A tethered, air-driven hopping robot needs a skeleton of 200 g at most, 5 a year, to join four legs to a hub plate above them; measure from the middle of its underside, z up, angles from +x. At 54 and 126 degrees a leg's upright tab, 18 mm wide and 10 thick, is screwed (M4, from outside) to a face 98 mm out, 6.8 up and tilted 8 degrees, top inward, with its shoulder bearing 7 mm below the screw; at 234 and 306 degrees two bracket prongs, 8 mm wide, enter outward at 24 mm to each side, between z = 3.25 and 8; and from z = 133 five lugs, 4.7 mm thick, 18 wide and 11 deep, drop in 97.7 mm out, at 90 degrees and every 72, each held by a 2.5 mm cable tie through a hole 5.5 mm further down. Two more such ties loop round the skeleton's corners at 270 degrees, 127.5 up, and at 234 degrees, 5.5 up. Each foot, up to 248 mm out, lands with 10 N; on a hard landing each leg's body, up to 108 mm out, takes 50 N.

The lugs set a five-sided top, so I use two pentagonal rings with 150 mm edges, one turned by 36 degrees, and ten struts that make every side panel a triangle. Solid 11 mm beams would weigh 2,850 mm × 121 mm² × 1.01 g/cm³ = 350 g, far over the limit. Slots 5.5 mm wide through both ways leave four 2.75 mm rails, and the upper ring's slots take the lugs and their ties. A 2 mm batten halfway up each strut ties its rails against buckling.

A rear landing twists its ring edge with 10 N × 150 mm = 1.5 N·m; on a hard one the foot still presses while the leg's body adds 50 N × 10 mm = 0.5 N·m, up to 2.0 N·m in all. Open rails would give, so those two edges are webbed, with four windows each and a solid seat, 32 mm long, whose 9 mm wall takes the tab. The two front corners are solid, with 8.5 × 5.5 mm pockets for the prongs.

I sinter it in PA12: the open truss needs no supports and traps no powder.

The model, in FreeCAD:

```python
"""Frame."""

import math
import FreeCAD as App
import Part
from FreeCAD import Vector


def sin(degrees):
    return math.sin(math.radians(degrees))


def cos(degrees):
    return math.cos(math.radians(degrees))


def tan(degrees):
    return math.tan(math.radians(degrees))


ORIGIN, Y_AXIS, Z_AXIS = Vector(0, 0, 0), Vector(0, 1, 0), Vector(0, 0, 1)
SIDES = 5
STEP = 360 / SIDES
EDGE = 150
HEIGHT = 133
BEAM = 11
SLOT = 5.5
RING_SLOT = 102
STRUT_FOOT, STRUT_HEAD = 14, 25  # solid ends of a strut
BATTEN_W, BATTEN_T = 9, 2  # a thin plate halfway up a strut ties its four rails, which in nylon would buckle on a landing
APOTHEM = EDGE / 2 / tan(STEP / 2)
MIDDLE = APOTHEM - BEAM / 2  # centre line of a ring beam
BOTTOM_EDGES = [270 + STEP * k for k in range(SIDES)]
TOP_EDGES = [90 + STEP * k for k in range(SIDES)]
FRONT = [270 - STEP / 2, 270 + STEP / 2]  # limbs under two corners
REAR = [90 - STEP / 2, 90 + STEP / 2]  # limbs under two edges
FIT = 0.25
LEAD = 0.5  # lead-in chamfers
BOLT_HOLE = 4.5  # ISO 273 clearance for M4
SEAT_LENGTH = 32  # solid seat in each rear edge
GROOVE, WINDOW, WINDOW_R, POST = 1, 12, 2, 7  # the slots in the two rear edges, and the posts that brace them
WALL, HEAD_ROOM = 9, 8.5  # what a limb's tab is screwed against, and the counterbore for an ISO 7380 M4 head
CORNER_TIE_AT = 13
BODY_L = 38
TAB_Z = 30
TAB_W = 18
TAB_T = 10
TAB_X = TAB_T - BODY_L  # its clamped face
SHOULDER_Z = 23
PLATE_W = 56
PRONG_W = 8
PRONG_Y = (PLATE_W - PRONG_W) / 2
CHEEK = 3.5  # of the truss, beside a prong's pocket
SMALL_TIE = (2.5, 1)
REAR_PITCH = -8  # tilts the rear legs against the truss, outer end up
REAR_BOLT_AT = 98
REAR_BOLT_Z = 6.8
BOLT = App.Placement(Vector(TAB_X, 0, TAB_Z), App.Rotation())
REAR_MOUNT = App.Placement(Vector(REAR_BOLT_AT, 0, REAR_BOLT_Z), App.Rotation(Y_AXIS, REAR_PITCH)) * BOLT.inverse()


def turn_z(angle, z=0):
    """A placement at height z, turned about Z."""
    return App.Placement(Vector(0, 0, z), App.Rotation(Z_AXIS, angle))


def polygon_face(points):
    return Part.Face(Part.makePolygon(points + points[:1]))


def tie_band(outline, thickness, radius):
    """A tie's band, drawn tight round the given corners."""
    core = polygon_face(outline).makeOffset2D(-radius)
    height = SMALL_TIE[0] + 2 * LEAD
    outer = core.makeOffset2D(radius + thickness).extrude(Vector(0, 0, height))
    inner = core.makeOffset2D(radius).extrude(Vector(0, 0, height))
    return outer.cut(inner).translated(Vector(0, 0, -height / 2))


SNUG = 0.1  # a band's inner corner
corner_face = [App.Rotation(Z_AXIS, -way * STEP / 2).multVec(Vector(APOTHEM, way * (EDGE / 2 - CORNER_TIE_AT), 0)) for way in (1, -1)]
corner_back = [App.Rotation(Z_AXIS, -way * STEP / 2).multVec(Vector(APOTHEM - BEAM - 1, way * (EDGE / 2 - CORNER_TIE_AT), 0)) for way in (1, -1)]
CORNER_LOOP = [corner_face[0], Vector(APOTHEM / cos(STEP / 2), 0, 0), corner_face[1], corner_back[1], corner_back[0]]
CORNER_TIES = [turn_z(270, HEIGHT - BEAM / 2), turn_z(FRONT[0], BEAM / 2)]


def make_strut(length):
    """Four rails between two solid ends, along Z, with a batten halfway."""
    rail = length - STRUT_FOOT - STRUT_HEAD
    strut = Part.makeBox(BEAM, BEAM, length, Vector(-BEAM / 2, -BEAM / 2, 0))
    strut = strut.cut([
        Part.makeBox(2 * BEAM, SLOT, rail, Vector(-BEAM, -SLOT / 2, STRUT_FOOT)),
        Part.makeBox(SLOT, 2 * BEAM, rail, Vector(-SLOT / 2, -BEAM, STRUT_FOOT)),
    ])
    batten = Part.makeBox(BATTEN_W, BATTEN_W, BATTEN_T,
                          Vector(-BATTEN_W / 2, -BATTEN_W / 2, STRUT_FOOT + rail / 2 - BATTEN_T / 2))
    return strut.fuse(batten).removeSplitter()


def make_ring(edges):
    outer, inner = [
        polygon_face([Vector(r * cos(a + STEP / 2), r * sin(a + STEP / 2), 0) for a in edges]).extrude(Vector(0, 0, BEAM))
        for r in (APOTHEM / cos(STEP / 2), (APOTHEM - BEAM) / cos(STEP / 2))
    ]
    return outer.cut(inner)


def tab_room():
    """What a limb's tab, its buttress and its screw take out of the piece that carries them; the origin is on the screw, in the clamped face."""
    back, low, lead = -TAB_T - 2 * FIT, SHOULDER_Z - TAB_Z, 2 * LEAD
    half = TAB_W / 2 + FIT
    profile = [(0, 2 * BEAM), (back, 2 * BEAM), (back, low + lead), (back - lead, low), (back - lead, low - BEAM), (2 * WALL, low - BEAM),
               (2 * WALL, low), (lead, low), (0, low + lead)]
    room = polygon_face([Vector(x, -half, z) for x, z in profile]).extrude(Vector(0, 2 * half, 0))
    hole = Part.makeCylinder(BOLT_HOLE / 2, 3 * WALL, Vector(-1.5 * WALL, 0, 0), Vector(1, 0, 0))
    head = Part.makeCylinder(HEAD_ROOM / 2, WALL, Vector(WALL, 0, 0), Vector(1, 0, 0))
    return room.multiFuse([hole, head]).removeSplitter()


# sintered nylon, since the truss is wider than the filament printer's bed
corner = MIDDLE / cos(STEP / 2)
rear_bolts, room = [turn_z(a) * REAR_MOUNT * BOLT for a in REAR], tab_room()

pieces = []
for z, edges in ((0, BOTTOM_EDGES), (HEIGHT - BEAM, TOP_EDGES)):
    ring = make_ring(edges).translated(Vector(0, 0, z))
    slots = []
    for a in edges:
        flat = Part.makeBox(2 * BEAM, RING_SLOT, SLOT, Vector(MIDDLE - BEAM, -RING_SLOT / 2, z + (BEAM - SLOT) / 2))
        upright = Part.makeBox(SLOT, RING_SLOT, 2 * BEAM, Vector(MIDDLE - SLOT / 2, -RING_SLOT / 2, z - BEAM / 2))
        slots += [flat.rotated(ORIGIN, Z_AXIS, a), upright.rotated(ORIGIN, Z_AXIS, a)]
    pieces.append(ring.cut(slots))

for a in TOP_EDGES:  # a bottom corner lies under the middle of each top edge
    for turn in (-STEP / 2, STEP / 2):
        foot = Vector(corner * cos(a), corner * sin(a), BEAM / 2)
        head = Vector(corner * cos(a + turn), corner * sin(a + turn), HEIGHT - BEAM / 2)
        outward = Vector(cos(a + turn / 2), sin(a + turn / 2), 0)
        axis = head - foot
        place = App.Placement(foot, App.Rotation(outward, axis.cross(outward), axis, "ZXY"))
        strut = make_strut(axis.Length).transformed(place.toMatrix())
        # mitred to its neighbour at each corner
        reach = 2 * EDGE
        low, high = sorted((a, a + turn))
        wedge = polygon_face([
            Vector(0, 0, -BEAM),
            Vector(reach * cos(low), reach * sin(low), -BEAM),
            Vector(reach * cos(high), reach * sin(high), -BEAM),
        ]).extrude(Vector(0, 0, HEIGHT + 2 * BEAM))
        pieces.append(strut.common(wedge))
frame = pieces[0].multiFuse(pieces[1:]).removeSplitter()

# a limb twists each rear edge, and open rails of nylon would give: webs join its upper and its lower rails, and posts part its slot into four windows
for a in REAR:
    web_w = BEAM - 2 * GROOVE
    web = Part.makeBox(web_w, RING_SLOT, BEAM - GROOVE, Vector(MIDDLE - web_w / 2, -RING_SLOT / 2, 0))
    seat = Part.makeBox(BEAM, SEAT_LENGTH, BEAM, Vector(MIDDLE - BEAM / 2, -SEAT_LENGTH / 2, 0))
    frame = frame.multiFuse([s.rotated(ORIGIN, Z_AXIS, a) for s in (web, seat)]).removeSplitter()
    windows = []
    for side in (-1, 1):
        for way in (-1, 1):
            y = side * (RING_SLOT - 2 * WINDOW - POST) / 2 + way * (WINDOW + POST) / 2
            window = Part.makeBox(2 * BEAM, WINDOW, SLOT, Vector(MIDDLE - BEAM, y - WINDOW / 2, (BEAM - SLOT) / 2))
            window = window.makeFillet(WINDOW_R, [e for e in window.Edges if abs(e.Length - 2 * BEAM) < 1e-6])
            windows.append(window.rotated(ORIGIN, Z_AXIS, a))
    frame = frame.cut(windows)

# seats for the rear limbs: a boss outside, a notch for the tab inside
boss_h = 2 * (TAB_Z - SHOULDER_Z)
boss = Part.makeBox(WALL, SEAT_LENGTH, boss_h, Vector(0, -SEAT_LENGTH / 2, -boss_h / 2))
frame = frame.multiFuse([boss.transformed(p.toMatrix()) for p in rear_bolts]).removeSplitter()
frame = frame.cut([room.transformed(p.toMatrix()) for p in rear_bolts])

for a in FRONT:
    width = PLATE_W + 2 * CHEEK
    block = Part.makeBox(EDGE, width, BEAM, Vector(0, -width / 2, 0)).rotated(ORIGIN, Z_AXIS, a)
    frame = frame.fuse(make_ring(BOTTOM_EDGES).common(block)).removeSplitter()
    pocket_w = PRONG_W + 2 * FIT
    pockets = [Part.makeBox(EDGE, pocket_w, SLOT, Vector(0, y - pocket_w / 2, (BEAM - SLOT) / 2)) for y in (PRONG_Y, -PRONG_Y)]
    frame = frame.cut([p.rotated(ORIGIN, Z_AXIS, a) for p in pockets])

# ways for the two corner ties
band = tie_band(CORNER_LOOP, 2.5 * SMALL_TIE[1], SNUG)
frame = frame.cut([band.transformed(place.toMatrix()) for place in CORNER_TIES])

result = frame.removeSplitter()
Part.show(result)
```
